Design the nut that users turn by hand, often in wet gloves, to hold a burette or a valve on its neck. One size serves both places: 6,000 a year.

Heights are from the face on which the neck stands. The neck has an M50 x 2 thread from 5 to 16 mm and ends at 17. Below 1.2 mm it is unthreaded, 50.6 mm across, with a rounded root. A drain curb on the face is 1 mm high. The flanges to be clamped are 47.5 mm across, and their top is at 21 mm. The body that rises out of them is up to 42.2 mm across. At one place a wall stands 30.8 mm from the axis.

A stalled drive can push up on the flange with 300 N. Expect splashes of dilute acid and oxidiser, 5 to 40 °C, and frequent removal.

Reagent splashes and daily handling suit glass-filled PP. The nut is moulded with a plain 47.9 mm bore, and the thread is then chased in a lathe. That saves an unscrewing core, and the 47.5 mm flanges pass the bore.

The nut is 23 mm high, and its lip begins 19.5 mm up. When the lip meets the flange at 21 mm, the underside is at 1.5 mm, clear of the curb. About 9.5 mm of thread engage, nearly five turns. The entry is 51 mm wide, to pass the neck easily.

The lip is 3.5 mm thick with a 42.6 mm hole, so it covers a band 2.4 mm wide. At 300 N that band bears with 0.9 MPa.

Outside it is 56.6 mm across, which leaves about 2.5 mm to the wall. Eight flutes, 0.8 mm deep, give wet gloves a hold and leave at least 2 mm of wall.

CAD program (build123d, mm):

```python
"""Ring nut. z = 0 is its underside, which is 1.5 mm above the neck's face once the nut is tight."""

import math
from build123d import *

DRAFT = 1
NECK_D = 50
NUT_THREAD = (5, 16.3)
NUT_CORE = 47.9
NUT_D = 56.6
NUT_HIGH = 23
NUT_LIP = 3.5
NUT_HOLE = 42.6
FLUTES = 8
FLUTE_DEPTH = 0.8
UP = (Align.CENTER, Align.CENTER, Align.MIN)
CUT = Mode.SUBTRACT


def lean(high, angle=DRAFT):
    return high * math.tan(math.radians(angle))


def polar(r, angle):
    return (r * math.cos(math.radians(angle)), r * math.sin(math.radians(angle)))


def peg(d, z0, z1, draft=0, mode=Mode.ADD):
    """A round post or hole, d across at z0, that narrows by draft toward z1."""
    radii = [d / 2, d / 2 - lean(abs(z1 - z0), draft)][:: 1 if z1 > z0 else -1]
    with Locations((0, 0, min(z0, z1))):
        if draft:
            Cone(*radii, abs(z1 - z0), align=UP, mode=mode)
        else:
            Cylinder(d / 2, abs(z1 - z0), align=UP, mode=mode)


def plan(xs, ys, corner=0):
    """A rectangle between two x and two y."""
    with BuildSketch() as sketch:
        with Locations((sum(xs) / 2, sum(ys) / 2)):
            Rectangle(abs(xs[1] - xs[0]), abs(ys[1] - ys[0]))
        if corner:
            fillet(sketch.vertices(), corner)
    return sketch.sketch


def outline(points, plane=Plane.XY):
    """A polygon; a third number rounds that corner."""
    with BuildSketch(plane) as sketch:
        Polygon(*(p[:2] for p in points), align=None)
        for x, y, radius in (p for p in points if len(p) == 3):
            fillet(sketch.vertices().sort_by_distance((x, y, 0))[0], radius)
    return sketch.sketch


def turned(points, mode=Mode.ADD):
    """Revolves a half section of (radius, z) points about z."""
    revolve(outline(points, Plane.XZ), Axis.Z, mode=mode)


def prism(sketch, z0, z1, draft=0, mode=Mode.ADD):
    """Extrudes a plan from z0 to z1, narrowing by draft."""
    face = sketch.face().moved(Location((0, 0, z0)))
    way = Vector(0, 0, math.copysign(1, z1 - z0))
    extrude(face if face.normal_at().dot(way) > 0 else -face, abs(z1 - z0), dir=way, taper=draft, mode=mode)


def grip(d, high, depth, count, edge):
    """A drafted, fluted grip from z = 0, with a broken upper edge."""
    top = d / 2 - lean(high)
    with BuildPart() as part:
        turned([(0, 0), (d / 2, 0), (top, high - edge), (top - edge, high), (0, high)])
        half = polar(d / 2, 90 / count)[1]
        for k in range(count):
            prism(Rot(0, 0, (k + 0.5) * 360 / count) * plan((d / 4, d), (-half, half)), 0, high, -DRAFT, CUT)
        peg(d - 2 * depth, 0, high, DRAFT)
    return part.part


def ring_nut_blank():
    """As moulded, before its thread is cut."""
    under, lead = NUT_HIGH - NUT_LIP, NUT_THREAD[0]
    with BuildPart() as part:
        add(grip(NUT_D, NUT_HIGH, FLUTE_DEPTH, FLUTES, 0.6))
        turned([(0, 0), (NECK_D / 2 + 0.5, 0), (NECK_D / 2 + 0.3, lead - 1.2), (NUT_CORE / 2 + 0.1, lead), (NUT_CORE / 2 - 0.1, under), (NUT_HOLE / 2 + 0.1, under), (NUT_HOLE / 2, NUT_HIGH), (0, NUT_HIGH)], CUT)
    return part.part


with BuildPart() as part:
    add(ring_nut_blank())
    peg(NECK_D, 0, NUT_THREAD[1], mode=CUT)

result = part.part
```
